The on/off button of a window cleaning robot, lit from behind by a lamp on a circuit board. Heights are measured from the housing's flat top face, down negative.
- Slides in a round hole of 17.0 mm through the 2 mm thick housing, and must not fall out.
- Stands slightly proud, so a finger finds it.
- Works a switch on the hole's axis: plunger 3.5 mm across, top at −3.0, travel 0.25 mm, 1.6 N.
- Must not rest on the plunger; 0.4 mm free.
- A foam ring, 19.5 outside, 14 inside and 6 mm thick when free, stands on the board at −8.0 and pushes the button up.
- The lamp's light must show through it.
- 50,000 a year.

The light has to pass, so the button is moulded in translucent PC. It is 16.5 mm across, which leaves 0.25 mm all round in the hole, and stands 0.5 mm above the housing.

A flange of 19.5 mm, 1.2 mm thick, catches under the housing and holds the button in. The same flange sits on the foam ring. Its underside lies at −3.2, so the ring has 4.8 mm of its 6 mm and is squeezed by a fifth.

Crown and skirt are 1.6 and 1.5 mm thick, close to even, and the hollow between them leaves room for light to spread. A 3 mm stem in the middle ends at −2.6, just 0.4 mm above the plunger. The full stroke is therefore 0.65 mm. The top edge is rounded by 0.6 mm for the finger. The mould parts under the flange, where the gate is out of sight.

The model, in FreeCAD:

```python
"""Power button, on its own axis. z = 0 is the window glass, so the housing's top face, the brief's zero, lies at Z_TOP."""

import FreeCAD as App
import Part
from FreeCAD import Vector

Z_TOP = 65
BUTTON_D = 16.5
WALL = 2
Z_CEILING = Z_TOP - WALL
BOARD_T = 1.6
Z_PANEL = 55.4
SWITCH_H = 5
BUTTON_PLAY = 0.4
BUTTON_FLANGE_T = 1.2


def turned(points, x=0.0, y=0.0):
    """Revolves a section of (r, z) or (r, z, corner radius) about the upright through x, y."""
    corners = [Vector(x + p[0], y, p[1]) for p in points]
    face = Part.Face(Part.makePolygon(corners + corners[:1]))
    solid = face.revolve(Vector(x, y, 0), Vector(0, 0, 1), 360)
    for r, z, radius in (p for p in points if len(p) == 3):
        rim = [e for e in solid.Edges if isinstance(e.Curve, Part.Circle)
               and abs(e.Curve.Radius - r) < 1e-4 and abs(e.Curve.Center.z - z) < 1e-4]
        solid = solid.makeFillet(radius, rim)
    return solid


r, top, foot, flange = BUTTON_D / 2, Z_TOP + 0.5, Z_PANEL + BOARD_T + SWITCH_H + BUTTON_PLAY, Z_CEILING - BUTTON_FLANGE_T
button = turned([(0, foot), (1.5, foot), (1.55, top - 1.6), (r - 1.5, top - 1.6), (r - 1.4, flange), (r + 1.5, flange), (r + 1.48, Z_CEILING), (r, Z_CEILING), (r - 0.05, top, 0.6), (0, top)])

result = button
Part.show(result)
```
